Below the sensor's front there is a strip where the lower box screw sits. We need a cap that hides it and pulls off when the electrician wants the screw. Dry rooms, self-extinguishing, ivory, 200,000 a year.

Datum: device centre on the wall face, z outwards, in mm.

The cap shows through an opening that ends at x ±21.75 and y −45.8, in a plate with its front at z 8. The sensor's front begins at y −36, with its face at z 8.5, and the two faces should line up. The plate is taken off before the cap. The steel frame behind spans z 0 to 1. It has two holes, 2 wide (x) by 4, centred at x ±19.2, y −40.7, with free space behind.

The screw head is 8 across and reaches z 4.1. Its centre is at y −41.75, and it can sit up to 2.75 to either side.

The cap is a shallow ABS V0 box, 42.6 mm wide, from y −45.4 to −36.1, with its face at z 8.5 to line up with the sensor.

The screw head reaches y −45.75, beyond the cap's lower wall. That wall therefore has a notch 14 mm wide up to z 4.5. It clears the head anywhere in its 13.5 mm range and also takes a blade for prising.

Two hooks enter the frame's holes and catch 0.45 mm behind the steel. Their holding faces slope at 45°, so a pull releases them. They start right behind the face, and the side wall is cut away beside them, so each is 7.75 mm long to its tip. With a thickness of 1.1 mm the strain is 1.5 x 1.1 x 0.45 / 7.75² = 1.2%, which ABS takes for an occasional removal. The cut-outs end at z 7.3, below the plate's front, so they stay hidden. Side cores form the barbs.

The model, in OpenSCAD:

```openscad
// Screw cap. It continues the sensor's face below y -36, and pulls off to free the lower box screw.

$fn = 96;

WALL = 1.2;
PLAY = 0.2;
DRAFT = 0.6;
BARB = 0.65;
BARB_H = 1.7;
HOOK_T = 1.1;
HOOK_W = 3.5;
RAMP = 45;  // the holding face of a snap that pulls off again
PLATE_W = 70;
PLATE_H = 120;
COLLAR_Z = 4.5;
FRAME_T = 1;
FACE_W = 42.6;
FACE_Y = [-45.4, 15];
FACE_Z = 8.5;
FACE_BEVEL = [0.9, 0.4];
SEAM_Y = -36;
CAP_HOOK_X = 20;
CAP_HOOK_Y = -40.7;
SCREW_NOTCH = 14;
FACE_BACK = FACE_Z - WALL;
eps = 0.01;

// From and to: a pair as it is, or a width about its middle.
function span(size, middle = 0) =
    is_list(size) ? size : [middle - size / 2, middle + size / 2];

// A rectangle with corners r, drawn at z[0] and extruded to z[1] with draft; blend rounds the far edges of rounded pads.
module pad(x, y, z, r = 0, draft = DRAFT, blend = 0) {
    xs = span(x);
    ys = span(y);
    w = xs[1] - xs[0];
    l = ys[1] - ys[0];
    h = abs(z[1] - z[0]);
    inset = h * tan(draft);

    translate([(xs[0] + xs[1]) / 2, (ys[0] + ys[1]) / 2, z[0]])
        mirror([0, 0, z[1] < z[0] ? 1 : 0])
            if (r > 0) {
                hull()
                    for (i = [-1, 1], j = [-1, 1])
                        translate([i * (w / 2 - r), j * (l / 2 - r), 0])
                            pad_corner(r, h, draft, blend);
            } else {
                linear_extrude(height = h, scale = [1 - 2 * inset / w, 1 - 2 * inset / l])
                    square([w, l], center = true);
            }
}

// A drafted round post with its top edge rounded by blend.
module pad_corner(r, h, draft, blend) {
    steps = 16;
    middle = r - (h - blend) * tan(draft) - blend / cos(draft);
    rotate_extrude()
        polygon(concat(
            [[0, 0], [r, 0]],
            [for (i = [0:steps])
                let (a = draft + (90 - draft) * i / steps)
                [middle + blend * cos(a), h - blend + blend * sin(a)]],
            [[0, h]]
        ));
}

function barb_tip(z, ramp) = z - (BARB - PLAY) * tan(ramp);

// A barb toward +y: it holds an edge at z, and has its lead-in below.
module barb(width, z, ramp = 0) {
    tip = barb_tip(z, ramp);
    top = tip + (BARB + 0.4) * tan(ramp);
    rotate([90, 0, 90])
        linear_extrude(height = width, center = true)
            polygon([
                [-0.4, top], [BARB, tip], [BARB, tip - 0.4],
                [-0.1, tip - BARB_H], [-0.4, tip - BARB_H]
            ]);
}

module hook(root, z, ramp = 0) {
    pad(HOOK_W + PLAY, [-HOOK_T, 0], [root, barb_tip(z, ramp) - BARB_H]);
    barb(HOOK_W, z, ramp);
}

// A length of the sensor's face, with its bevelled sides.
module face(y, back) {
    w = FACE_BEVEL[0];
    h = FACE_BEVEL[1];
    x = FACE_W / 2;
    intersection() {
        pad(FACE_W, FACE_Y, [back, FACE_Z], r = 1.2, blend = 0.3);
        rotate([90, 0, 0])
            linear_extrude(height = PLATE_H, center = true)
                polygon([
                    [x + w, back], [x + w, FACE_Z - 2 * h], [x - w, FACE_Z],
                    [w - x, FACE_Z], [-x - w, FACE_Z - 2 * h], [-x - w, back]
                ]);
        pad(PLATE_W, y, [back, FACE_Z]);
    }
}

module at_cap_hooks() {
    for (s = [-1, 1])
        translate([s * CAP_HOOK_X, CAP_HOOK_Y, 0])
            rotate([0, 0, -90 * s])
                children();
}

module hook_slot() {
    pad(HOOK_W + 2, [-HOOK_T, 3], [FRAME_T - eps, FACE_BACK], draft = 0);
}

module cap() {
    y0 = FACE_Y[0];
    y1 = SEAM_Y - 0.1;
    union() {
        difference() {
            face([y0 - 1, y1], FRAME_T);
            pad(FACE_W - 2 * WALL, [y0 + WALL, y1 - WALL], [FRAME_T - eps, FACE_BACK], r = 0.5, blend = 0.3);
            // clears the screw anywhere in its slot, and takes a blade
            pad(SCREW_NOTCH, span(4, y0), [FRAME_T - eps, COLLAR_Z]);
            at_cap_hooks() hook_slot();
        }
        at_cap_hooks() hook(FACE_BACK + eps, 0, ramp = RAMP);
    }
}

cap();
```
